Three of these join the two track frames of a tracked carrier and hold them parallel. The frames' facing plates are 602 mm apart. Room in height is from 130 to 182 mm above the ground, and the top must lie at 182.

Two deck posts, 40 mm square, stand on each one: 240 mm either side of the machine's centreline on the front and rear members, 185 mm on the middle one.

The worst load comes when the laden machine stands on two diagonal wheels. An end member then carries 2.1 kN from one frame to the other, with both ends held against turning. It works outdoors, in mud and under a hose. 900 a year.

A force of 2.1 kN over half the 602 mm length gives 0.63 kN m at each end, and uneven ground twists the member as well. A closed section suits both, so I take square tube in S235.

At 40 x 40 x 2.5 the section modulus is about 4.1 cm³, so bending gives some 155 MPa against a yield of 235. The 40 mm width also puts the side walls directly under the posts' front and rear walls.

The tube is sawn square to 602 mm and welded at both ends, which seals it. A 3 mm hole in one side wall vents it during welding. The hole sits at mid-length, where the bending from the twist passes through zero, and at mid-height, on the neutral axis. Left open, it would let in hose water, which would stand in the lower half of the tube. So I have it closed with a spot of weld once the frame is welded and has cooled, before painting.

The part in OpenSCAD (millimetres):

```openscad
// Cross member, lying along y; the origin is at its middle, 162 mm above the ground.

$fn = 96;

TRACK_Y = 360;
PLATE_T = 4;
BEAM_IN = 55;
BEAM_OUT = BEAM_IN + PLATE_T;
FRAME_Y = TRACK_Y - BEAM_OUT;
MEMBER = 40;
MEMBER_WALL = 2.5;
VENT_D = 3;  // closed with a spot of weld once the welded frame has cooled, before painting


module rounded_rectangle(w, h, r) {
    offset(r = r)
        square([w - 2 * r, h - 2 * r], center = true);
}

module box_section(w, h, wall) {
    difference() {
        rounded_rectangle(w, h, 2 * wall);
        rounded_rectangle(w - 2 * wall, h - 2 * wall, wall);
    }
}


difference() {
    rotate([90, 0, 0])
        linear_extrude(height = 2 * FRAME_Y, center = true)
            box_section(MEMBER, MEMBER, MEMBER_WALL);

    rotate([0, 90, 0])
        cylinder(d = VENT_D, h = MEMBER);
}
```
